Each end of a picking robot's forearm rod needs a head that sits on a steel ball and can be lifted off sideways; 3,600 are used a year, in splashing water. From the ball's centre, with z along the rod: the 14 mm ball stands on a 7 mm neck square to the rod, which tilts up to 38° either way; a plastic cup of 16.5 mm lines the seat from 2 mm on the neck's side to 6.5 behind, with an 11 mm foot to 9.5, and must be replaceable; the rod is a 16 mm carbon tube that begins at z 38.5. A 5 mm pin crosses at z 31 and carries rollers whose inner faces lie 10.1 from the axis, each pulled sideways by 51 N, while the rod carries up to 540 N along its length.

The head must be light, since it moves with every pick, so it is turned from 6061 aluminium and then milled on its open side. The shank is 20 mm, which just clears the rollers, and grows into a round head of 25 about the ball.

The open side is cut 2 mm past the ball's centre. Cup and metal therefore back the ball where the rod's force acts, yet the ball can leave sideways. The cut is flat to z 11 and then sweeps out on a 14 mm radius, which clears the stud at 38° of tilt.

The tube is glued 21.5 mm deep in a 16.2 bore: 540 N over π × 16 × 21.5 mm² is 0.5 MPa. The bore ends at z 38, leaving 4.5 mm of metal to the pin's hole. An M4 hole behind the cup lets a screw push a worn one out.

CAD program (build123d, mm):

```python
"""Socket. About the ball's centre: z along the rod, x along the cross pin, open toward -y."""

import functools
import math
from build123d import *

LEAD = 0.5  # lead-in of pilots and bores
HEAD_D, SOCKET_D, SOCKET_L, SOCKET_CHAMFER, SOCKET_BLEND = 25, 20, 60, 1.5, 6
SCOOP_FROM, SCOOP_R = 11, 14  # the open side is flat this far, then sweeps out
CUP_D = 16.5
CUP_H = 6.5
CUP_LIP = 2  # cup and socket reach past the ball's equator, so the rod's force has a backed wall to bear on and can't lift them off
FOOT_D = 11
FOOT_H = 9.5
EJECTOR = 4  # a screw in this thread pushes a worn cup out
TUBE_D = 16
TUBE_LAP = 22
BOND = 0.2
PIN_D, PIN_AT = 5, 31


def polygon(points, plane=Plane.XY):
    return plane * Face(Wire.make_polygon([(x, y, 0) for x, y in points]))


def half_section(points):
    """(radius, z) points, to be revolved about z."""
    return polygon(points, Plane.XZ)


@functools.cache
def bored(d, depth):
    """A flat-bottomed seat with its lead-in."""
    with BuildPart() as hole:
        revolve(half_section([(0, 0), (d / 2 + LEAD, 0), (d / 2, -LEAD), (d / 2, -depth), (0, -depth)]), Axis.Z)
    return hole.part


def top(z, points=((0, 0),)):
    return Locations(*(Pos(x, y, z) for x, y in points))


def cut(tool):
    add(tool, mode=Mode.SUBTRACT)


def socket_profile():
    r, head = SOCKET_D / 2, HEAD_D / 2
    neck = math.sqrt(head**2 - r**2)
    with BuildSketch(Plane.XZ) as profile:
        with BuildLine():
            Polyline((0, -head), (0, SOCKET_L), (r - SOCKET_CHAMFER, SOCKET_L), (r, SOCKET_L - SOCKET_CHAMFER), (r, neck))
            ThreePointArc((r, neck), (head, 0), (0, -head))
        make_face()
        fillet(profile.vertices().sort_by_distance((r, neck, 0))[0], SOCKET_BLEND)
    return profile.sketch


with BuildPart() as socket:
    revolve(socket_profile(), Axis.Z)
    with BuildSketch(Plane.YZ):
        with Locations((-CUP_LIP - SCOOP_R, SCOOP_FROM)):
            Circle(SCOOP_R)
            Rectangle(2 * SCOOP_R, 2 * HEAD_D, align=(Align.CENTER, Align.MAX))
    extrude(amount=HEAD_D, both=True, mode=Mode.SUBTRACT)
    with Locations(Pos(0, -CUP_LIP, 0) * Rot(90, 0, 0)):
        cut(bored(CUP_D, CUP_LIP + CUP_H))
        Hole(FOOT_D / 2, CUP_LIP + FOOT_H)
        Hole(EJECTOR / 2)
    with top(SOCKET_L):
        Hole((TUBE_D + BOND) / 2, TUBE_LAP)
    with Locations(Pos(0, 0, PIN_AT) * Rot(0, 90, 0)):
        Hole(PIN_D / 2)

result = socket.part
```
